In a bar gripper, a square air cylinder sits between two side plates whose inner faces are 80 mm apart; where this piece goes, they reach 38 mm below the level of the gripper's tilt pin and 41 mm above it. It must tie them together and back the cylinder. From the gripper's tilt pin, the cylinder's rear face lies 41 mm forward, with four M6 threads on a 40 mm square about the pin's level. The side plates have holes for M6 screws 35 mm forward, at 10 and 30 mm above and below that level, and the screws reach 8 mm inside. A boss of 22 mm radius surrounds the pin. Closing the jaws drives the cylinder backward with up to 2.5 kN. One per gripper, 150 a year.

The cylinder's thrust has to reach both side plates, so the piece is a solid rectangle of 80 x 76 mm between them, centred on the pin's level. It is laser-cut from S355 plate.

Threads in its edges set the thickness. At 12 mm, an M6 thread keeps 3 mm of metal on either side. The thrust alone would need less: taken as a beam between the plates, the web sees about 14 MPa. It also leaves 7 mm to the boss behind.

Each side edge has four M6 holes, threaded 11 mm deep for screws that enter 8 mm. The eight screws share 2.5 kN at about 310 N each. Four 6.6 mm holes let the cylinder be screwed on from behind before the side plates close the gripper.

The model, in CadQuery:

```python
"""Rear web. The origin is its middle, 35 mm forward of the tilt pin and level with it; y points up, z back toward the pin."""

import cadquery as cq

PITCH = {3: 0.5, 4: 0.7, 5: 0.8, 6: 1, 8: 1.25, 10: 1.5, 12: 1.75, 16: 2}
CLEAR = {3: 3.4, 4: 4.5, 5: 5.5, 6: 6.6, 8: 9, 10: 11, 12: 13.5, 16: 17.5}
SIDES = (1, -1)
CLAW_IN = 40
CLAW_HALF = 38
WEB_T = 12
WEB_SCREWS = (-30, -10, 10, 30)
GRIP_SCREW_PITCH = 40


def tapped(body, plane, points, m, depth):
    """A blind thread, drilled three pitches deeper."""
    return (
        body.copyWorkplane(cq.Workplane(plane))
        .pushPoints(points)
        .hole(m, depth)
        .pushPoints(points)
        .hole(round(m - PITCH[m], 1), depth + 3 * PITCH[m])
    )


GRIP_SCREWS = [(s * GRIP_SCREW_PITCH / 2, t * GRIP_SCREW_PITCH / 2) for s in SIDES for t in SIDES]
d = CLEAR[6]

web = (
    cq.Workplane("XY")
    .rect(2 * CLAW_IN, 2 * CLAW_HALF)
    .pushPoints(GRIP_SCREWS)
    .circle(d / 2)
    .extrude(WEB_T / 2, both=True)
)
for s in SIDES:
    side = cq.Plane(origin=(s * CLAW_IN, 0, 0), xDir=(0, 1, 0), normal=(s, 0, 0))
    web = tapped(web, side, [(y, 0) for y in WEB_SCREWS], 6, 11)

result = web
```
